Please close the lower end of a worm housing and hold the worm's bearing there.

Zero is the housing's lower face, on the worm's axis. The bore is 23 mm and ends at a shoulder 6 mm in. The bearing is a sealed double-row type, 10 × 19 × 7 mm, and its outer ring must be clamped against that shoulder. On the worm's end a washer of 12 mm and a screw head reach 4.9 mm beyond the bearing and turn with it. M3 threads lie 16 mm to each side of the axis. The nearest edge of the housing is 20.5 mm away.

The worm must be movable by 0.3 mm in any direction to set the tooth mesh, and then be held fast. Thrust is 110 N, with peaks of 250 N, both ways. The joint must keep grease in and dust out. We need 200 a year.

The bearing has to move with the cap when the mesh is set, so the cap carries it, not the housing. I turn it from 6061.

A spigot of 22.4 mm enters the 23 mm bore with 0.3 mm free all round, and the two screw holes are 3.6 mm for the same shift. The bearing sits in a 19 mm press seat, 6.8 mm deep. It stands 0.2 mm out of the spigot and meets the housing's shoulder first. The flange then stays 0.2 mm off the housing, so the screws clamp the outer ring, and sealant fills the gap.

Behind the seat a 14 mm pocket, 5.5 mm deep, clears the turning screw head by 0.6 mm and leaves a closed floor of 1.5 mm. The shoulder round it touches only the outer ring. The flange is 40 mm across, just inside the housing's edge, and 7.8 mm thick.

The model, in OpenSCAD:

```openscad
// Worm cap. z = 0 is the flange's inner face, 0.2 mm below the housing's lower face, and z points down, away from the housing.
// WORM_BEARING, HOUSING_Z and WORM_CAP_Z are counted from the worm's middle.

$fn = 96;
eps = 0.01;

SIDES = [-1, 1];
LEAD_IN = 0.5;  // chamfer at a fit
TIGHT = 0.02;  // twice what the bearing's press seat is under size
WORM_BEARING = 21;
WORM_BEARING_W = 7;
WORM_BEARING_END = WORM_BEARING + WORM_BEARING_W;
HOUSING_Z = 27;
WORM_CAP_BOLT = 16;
MESH_FLOAT = 0.3;  // the cap shifts so far each way, to set the backlash and take up wear
CARRIER_SEAT = 23;  // the housing's bore
WORM_CAP_Z = HOUSING_Z + 0.2;  // the cap stands just off the housing, on flange sealant, so that its screws clamp the bearing
WORM_CAP_T = 7.8;

boss = CARRIER_SEAT / 2 - MESH_FLOAT;
bore = (19 - TIGHT / 2) / 2;
end = WORM_BEARING - WORM_CAP_Z + 0.2;
shoulder = WORM_BEARING_END - WORM_CAP_Z;
floor_z = WORM_CAP_T - 1.5;

module body() {
    rotate_extrude()
        polygon([
            [0, floor_z],
            [7, floor_z],
            [7, shoulder],
            [bore, shoulder],
            [bore, end + LEAD_IN],
            [bore + LEAD_IN, end],
            [boss - LEAD_IN, end],
            [boss, end + LEAD_IN],
            [boss, 0],
            [20, 0],
            [20, WORM_CAP_T - LEAD_IN],
            [20 - LEAD_IN, WORM_CAP_T],
            [0, WORM_CAP_T]
        ]);
}

difference() {
    body();
    for (s = SIDES)
        translate([0, s * WORM_CAP_BOLT, -eps])
            cylinder(d = 3 + 2 * MESH_FLOAT, h = WORM_CAP_T + 2 * eps);
}
```
